This piece shows by its colour which tip a pipette takes. It fills a pointed, leaf-shaped recess, 20.2 by 9.8 mm, in the top of the handle's finger hook, centred 24 mm in front of the barrel axis. From the handle's foot as datum, the recess floor is an arc of radius 14.9 mm about a point 104 mm up and 22.5 mm in front, which runs out at 8° down towards the barrel; the hook's surface is 0.7 mm higher. Two Ø2.5 holes go through the floor, 20 and 25 mm in front of the axis, where the hook is about 2 mm thick. They widen at 45° to Ø3.5 at the underside, where the index finger rests and nothing may protrude. The piece stays on for life, under ethanol wipes, and may stand 3 mm above the hook. Yearly need: 20,000.

PP takes a strong colour, stands ethanol and forms well under heat, so the cap is a small blue moulding that needs no screw or glue. Two Ø2.3 pegs pass through the hook with 0.1 mm a side. They are moulded straight, then heat-staked into Ø3.5 heads.

The heads fill the 45° seats and end at 117.1 mm, while the hook's underside there is at 117.0 or lower. They stay about 0.1 mm or more clear of the finger.

The underside follows the recess floor. The top is crowned both ways: the cap is 2.7 mm thick in the middle, where it stands 2 mm above the hook, and about 1.1 mm halfway along its long edges, which end only 0.4 mm proud there and just under 1 mm towards the points. A cloth slides over it. The leaf's two points are rounded by 0.8 mm, so they fill in the mould.

CAD program (CadQuery, mm):

```python
"""Colour cap."""

from math import cos, radians, sin, tan
import cadquery as cq

BACK_H = 97.5
HOOK_X = -22.5
HOOK_Z = 104
HOOK_R = 15.6
TOP_SLANT = 8
CAP_X, CAP_L, CAP_W, CAP_Z, CAP_R, CAP_CROWN = -24, 20.5, 9.6, 108, 13.6, 8
CAP_SINK = 0.7
PEG_D = 2.3
PEG_HEAD = 3.5
PEG_XS = (-25, -20)
PEG_Z = 117.1


def under_top(sink=0):
    """All that lies under the handle's top: an arc over the hook that runs out in a slant."""
    r, slant = HOOK_R - sink, radians(TOP_SLANT)
    crest = (HOOK_X + r * sin(slant), HOOK_Z + r * cos(slant))
    rear = (crest[0] + 50, crest[1] - 50 * tan(slant))
    middle = (HOOK_X - r * cos(radians(45)), HOOK_Z + r * sin(radians(45)))
    return (
        cq.Workplane("XZ")
        .moveTo(HOOK_X - r, HOOK_Z)
        .threePointArc(middle, crest)
        .lineTo(*rear)
        .lineTo(rear[0], BACK_H)
        .lineTo(HOOK_X - r, BACK_H)
        .close()
        .extrude(20, both=True)
    )


def cap_patch():
    """The colour cap's leaf outline, from the floor of its recess up."""
    return (
        cq.Workplane("XY", origin=(CAP_X, 0, CAP_Z))
        .moveTo(-CAP_L / 2, 0)
        .threePointArc((0, CAP_W / 2), (CAP_L / 2, 0))
        .threePointArc((0, -CAP_W / 2), (-CAP_L / 2, 0))
        .close()
        .extrude(15)
        .edges("|Z")
        .fillet(0.8)
        .cut(under_top(CAP_SINK))
    )


def peg():
    """A peg of the colour cap with its staked head."""
    r, head = PEG_D / 2, PEG_HEAD / 2
    return (
        cq.Workplane("XZ")
        .polyline([(0, 0), (head, 0), (head, 0.1), (r, 0.1 + head - r), (r, 2.5), (0, 2.5)])
        .close()
        .revolve(360, (0, 0, 0), (0, 1, 0))
    )


def cap_crown():
    crown = (
        cq.Workplane("XY", origin=(HOOK_X, 0, CAP_Z))
        .moveTo(CAP_R - CAP_CROWN, -CAP_CROWN)
        .threePointArc((CAP_R, 0), (CAP_R - CAP_CROWN, CAP_CROWN))
        .close()
        .revolve(360, (0, 0, 0), (0, 1, 0))
    )
    return cap_patch().intersect(crown)


cap = cap_crown()
for x in PEG_XS:
    cap = cap.union(peg().translate((x, 0, PEG_Z)))

result = cap
```
